A robot lifts one rear corner by pushing a foot against the floor; this is the sliding leg. Measure along the slide from the pinion's axis, up positive. The slide leans 18° from upright.
- Pinion: module 1, 20 teeth, 13.2 mm wide; up to 210 N.
- Guide channel: 12.5 mm wide, its back face 21.3 mm from the pinion's axis. The lower edge of that face, at −138.2, can take a stop; below it there is room for a screw's head.
- Two fixed tongues in the channel's sides, 3.5 mm wide, 16 mm from the pinion's axis, with their upper end at −112. They stand 1.75 mm into a 12 mm wide leg.
- The highest side guides are at +35.
- Floor: −256. Retracted, stay 30 mm clear; extended, reach 30 mm past it. A 3 mm rubber pad goes on the end.
- Travel 75 mm, stopped at both ends.
- Foot load: 60 N upward.
- Top end no higher than +130 when retracted.
- Two a year.

The foot load leans 18° to the leg, so 60 × sin 18° = 19 N bends it. Fully out, 182 mm hangs below the tongues' upper end, which gives 3.4 N m. Behind the tooth roots a 12 mm square bar is 9.75 mm deep, and the stress is about 18 MPa. That is easy for 6061, so stock square bar will do.

It runs from −216 to +121. Retracted, the pad is 37 mm short of the floor along the slide; extended, it goes 38 mm past. The top is then at +46, still beyond the upper guides.

Grooves 4 mm wide and 2 mm deep run up both sides from the lower end. They close at −37, so their ends meet the tongues after exactly 75 mm. A tapped M3 hole in the back, at −141, takes a cap screw, whose 5.5 mm head meets the lower edge of the channel's back face and stops the upward stroke. The bar is sawn, grooved and tapped, and the module 1 teeth are cut along one face.

The part in FreeCAD (millimetres):

```python
"""Rack, retracted. The origin is on the pinion's axis, at the middle of the leg's width; x runs square to the slide toward the leg's back, z up along the slide.
Names with S are measured along x, those with T along z."""

import FreeCAD as App
import Part
from FreeCAD import Vector
import math

REAR = Vector(-1, 0, 0)
SIDES = {1: "left", -1: "right"}
MODULE, BACKLASH = 1, 0.15
PINION_TEETH = 20
RACK = 12
RACK_T = (-216, 121)
LIFT_TRAVEL = 75
RACK_PITCH_S = MODULE * PINION_TEETH / 2
RACK_BACK = RACK_PITCH_S - MODULE + RACK
GROOVE_S, GROOVE_W, GROOVE_DEEP = 16, 4, 2
TONGUE_T = (-136, -112)
STOP_T = -141


def holes(shape, points, way, d, depth):
    return shape.cut([Part.makeCylinder(d / 2, depth, point, way) for point in points])


GROOVE_END = TONGUE_T[1] + LIFT_TRAVEL  # meets the tongues when the foot is fully out
RACK_GAPS = [k * math.pi * MODULE for k in range(-62, 38)]


def rack_groove(side):
    y = side * RACK / 2
    r = GROOVE_W / 2
    low, high = RACK_T[0] - GROOVE_W, GROOVE_END - r
    a, b = Vector(GROOVE_S - r, y, low), Vector(GROOVE_S + r, y, low)
    c, d = Vector(GROOVE_S + r, y, high), Vector(GROOVE_S - r, y, high)
    edges = [
        Part.LineSegment(a, b).toShape(),
        Part.LineSegment(b, c).toShape(),
        Part.Arc(c, Vector(GROOVE_S, y, GROOVE_END), d).toShape(),
        Part.LineSegment(d, a).toShape(),
    ]
    return Part.Face(Part.Wire(edges)).extrude(Vector(0, -side * GROOVE_DEEP, 0))


tip, root, slope = RACK_PITCH_S - MODULE, RACK_PITCH_S + 1.25 * MODULE, math.tan(math.radians(20))
half = lambda s: math.pi * MODULE / 4 + BACKLASH / 4 + (RACK_PITCH_S - s) * slope
teeth = [(s, t + way * half(s)) for t in RACK_GAPS[::-1] for s, way in ((tip, 1), (root, 1), (root, -1), (tip, -1))]
outline = [(tip, RACK_T[0]), (RACK_BACK, RACK_T[0]), (RACK_BACK, RACK_T[1]), (tip, RACK_T[1]), *teeth]
points = [Vector(s, -RACK / 2, t) for s, t in outline]
rack = Part.Face(Part.makePolygon(points + points[:1])).extrude(Vector(0, RACK, 0))
rack = rack.cut([rack_groove(side) for side in SIDES])
rack = holes(rack, [Vector(RACK_BACK, 0, STOP_T)], REAR, 3, 6.3)
rack = holes(rack, [Vector(RACK_BACK, 0, STOP_T)], REAR, 2.5, 7.5)

result = rack
Part.show(result)
```
